Job: guide and support either end of a rover's suspension spring. The same piece must serve at top and bottom.

- Spring: 50 mm outside, 8 mm wire, 90 mm long as fitted; up to 1,830 N.
- Top: a rocking lever 20 mm wide, with an M8 thread 20 mm deep. The screw comes in from the spring's side.
- Bottom: a block. An M8 × 45 screw rises through it, with 9.5 mm of block above its head, passes through the seat and holds a rubber buffer.
- Buffer: 30 mm across, 30 high, thread 8 mm deep. It stands inside the spring on the lower seat.
- Gap between the buffer and the upper seat, as fitted: 12 mm.
- The lever tilts up to 4.7° as it compresses the spring.
- 16 pieces a year.

The gap fixes the height. Between the spring's ends there are 90 mm; less 30 for the buffer and 12 for the gap, 48 remain, so each seat reaches 24 mm into the spring. With a 4 mm flange the piece is 28 mm high. The lower screw then enters the buffer by 45 − 9.5 − 28 = 7.5 mm of its 8.

The spigot is 33 mm across in a 34 mm coil, which leaves 0.5 mm of play a side. For the tilt that play is enough only near the flange: at 4.7° the upper spigot swings 6 × tan 4.7° = 0.5 mm sideways at 6 mm above the flange, but 24 × tan 4.7° = 2.0 mm at its end. The coils round it follow only in part, so a straight spigot would rub on them. From 6 mm above the flange it therefore tapers to 30 mm across at its end, which gives 2 mm a side there. The taper also helps the spring on, and the face that meets the buffer is 30 mm across.

The flange overhangs the 20 mm lever, but the thick spigot backs it up. Only 4.5 mm of leverage remains from the spigot to the middle of the wire: about 30 MPa at 1,830 N.

A 14 mm recess, 12 deep, sinks the upper screw's head below the face that meets the buffer. It is turned from 6061 bar and parted off, all features being round one axis.

The part in CadQuery (millimetres):

```python
"""Spring seat."""

import cadquery as cq

CLEAR = {3: 3.4, 4: 4.5, 5: 5.5, 6: 6.6, 8: 9, 10: 11, 12: 13.5}
SINK = {5: 10, 6: 11, 8: 14}  # counterbores for cap screws
LEAD = 0.5  # lead-in chamfers
SPRING_OD = 50
SEAT_T, SEAT_H, SEAT_D = 4, 28, 33
SEAT_STRAIGHT, SEAT_TIP = 6, 30  # above its straight foot the spigot tapers, to clear the coils when the lever tilts

result = (
    cq.Workplane("XZ")
    .polyline([
        (CLEAR[8] / 2, 0),
        (SPRING_OD / 2 - LEAD, 0),
        (SPRING_OD / 2, LEAD),
        (SPRING_OD / 2, SEAT_T - LEAD),
        (SPRING_OD / 2 - LEAD, SEAT_T),
        (SEAT_D / 2, SEAT_T),
        (SEAT_D / 2, SEAT_T + SEAT_STRAIGHT),
        (SEAT_TIP / 2, SEAT_H),
        (SINK[8] / 2, SEAT_H),
        (SINK[8] / 2, SEAT_H - 12),
        (CLEAR[8] / 2, SEAT_H - 12),
    ])
    .close()
    .revolve(360, (0, 0), (0, 1))
)
```
